Inside a motor's holding brake, a disc turns with the shaft and is squeezed between two plates when the power goes. Design its carrier.

Two friction rings are bonded to it, one on each face, 52 mm inside and 68 mm outside, 1.5 mm thick. They must run parallel, since the brake opens by only 0.2 mm in all. The carrier slides on a hub with a hexagon 31.9 mm across the flats and corners of R 2.5. Hub and carrier each scatter by 0.04 mm across the flats, and the carrier must never jam.

It passes 12.7 N m to the hub. The braked shaft may rock by less than 1.2° in total. The hexagon is 7 mm long, and the carrier has to float on it as the linings wear, so keep it below 4 mm thick. The brake is closed in but can see damp air. 3,000 a year.

Flat, thin and with one shaped hole, the carrier is laser cut from stainless 430 sheet, which does not rust in damp air. Both faces are then ground, because a gap of 0.2 mm leaves little for a wavy disc. The finished thickness is 2.8 mm, which leaves over 4 mm of the hub's hexagon for floating.

The outside is 68 mm, flush with the linings. The hexagon is finish milled to 31.98 ±0.02 mm across the flats, as play matters here. Nominal play is 0.08 mm, and with the tightest carrier on the largest hub 0.02 mm is left, so the disc still slides.

The flats touch about 7.8 mm from their middles. Half the play over that lever is 0.29° each way, 0.59° in total. The loosest pairs have 0.14 mm and rock about 1.0°, within the 1.2° allowed. A plain 32 mm with the carrier's full scatter would give them 0.18 mm, and they would rock 1.3°. The band of ±0.02 mm is half as wide as that scatter, so every hexagon is gauged; a tight one is milled again, a wide one scrapped. Corners of R 2.5 match the hub and give the cutter a radius to work with.

The model, in CadQuery:

```python
"""Friction disc. The steel carrier of the two linings; its hexagon slides on the hub."""

import math

import cadquery as cq

DISC_D = 68
DISC_T = 2.8
HUB_AF = 31.98  # +-0.02, every one gauged; the hub has 31.9
HEX_CORNER = 2.5  # on hub and disc alike


def hub_hexagon(flats, length):
    """The hexagon that carries the brake's torque from the disc to the hub."""
    return (
        cq.Workplane("XY")
        .polygon(6, flats / math.cos(math.pi / 6))
        .extrude(length)
        .edges("|Z")
        .fillet(HEX_CORNER)
    )


disc = cq.Workplane("XY").circle(DISC_D / 2).extrude(DISC_T)
disc = disc.cut(hub_hexagon(HUB_AF, DISC_T))

result = disc
```
